The door of a wall cabinet hangs on two hinges and must come off on site without unscrewing them. Each hinge needs a pin that a fitter can draw out by hand.

- Distances run along the hinge axis from the outer end of the fixed eye. That eye reaches from 0 to 32 mm and has a 5.1 mm bore.
- The door's eye follows, from 32 to 57 mm on one hinge and 32.5 to 57.5 mm on the other. Its bore is 5.3 mm before about 0.08 mm of paint on the wall.
- Around the axis there is 9 mm to the door's face, 5.15 mm to its edge and 11.5 mm to the body behind.
- One pin goes in from below, the other from above. Neither may work out.
- A 20 N push on the fully opened door, 393 mm from the axis, is levered over a stop 9.2 mm from it: 20 x 393 / 9.2 / 2 = 427 N per hinge.
- Indoors, 40 °C, splashes. 2,000 a year.

A pin that pulls out by hand needs a grip at one end and a removable stop at the other. I make it from 5 mm S235 wire, because a bend gives the grip without a second piece. It is zinc-plated once bent and grooved, so that splashes don't rust it fast in the eyes.

The shank is 66 mm long. It starts 1 mm outside the fixed eye, where the wire bends 30° and runs on for a 10 mm tail. The bend can't enter the bore, so it also stops the pin going in too far. The tail's side reaches about 8 mm from the axis and clears the door's face when it points inward.

Near the other end a groove, 4 mm in diameter and 0.8 mm wide, takes an E-clip just beyond the door's eye. With the clip off, the pin draws back 34 mm and frees the door.

The two eyes lie at most 0.5 mm apart, so the pin is mainly sheared: 427 / (0.785 x 5²) = 22 MPa. The groove lies outside the loaded length.

The part in CadQuery (millimetres):

```python
"""Hinge pin. Pulls out by its crank once the clip is off.

Y runs along the hinge axis from the start of the bend, 1 mm outside the fixed eye:
take 1 mm off for distances from the eye's outer end.
"""

import math

import cadquery as cq

PIN_D = 5
PIN_L = 66
PIN_TAIL = 10
PIN_BEND = 30
PIN_BEND_R = 7.5
PIN_GROOVE, PIN_GROOVE_W, PIN_GROOVE_Y = 4, 0.8, PIN_L - 7  # for an E-clip DIN 6799

bend = math.radians(PIN_BEND)
path = (
    cq.Workplane("XY")
    .moveTo(0, PIN_L)
    .lineTo(0, 0)
    .tangentArcPoint(
        (PIN_BEND_R * (1 - math.cos(bend)), -PIN_BEND_R * math.sin(bend)), relative=False
    )
    .polarLine(PIN_TAIL, PIN_BEND - 90)
)
pin = cq.Workplane("XZ", origin=(0, PIN_L, 0)).circle(PIN_D / 2).sweep(path)

groove = (
    cq.Workplane("XZ", origin=(0, PIN_GROOVE_Y, 0))
    .circle(PIN_D)
    .circle(PIN_GROOVE / 2)
    .extrude(-PIN_GROOVE_W)
)

result = pin.cut(groove)
```
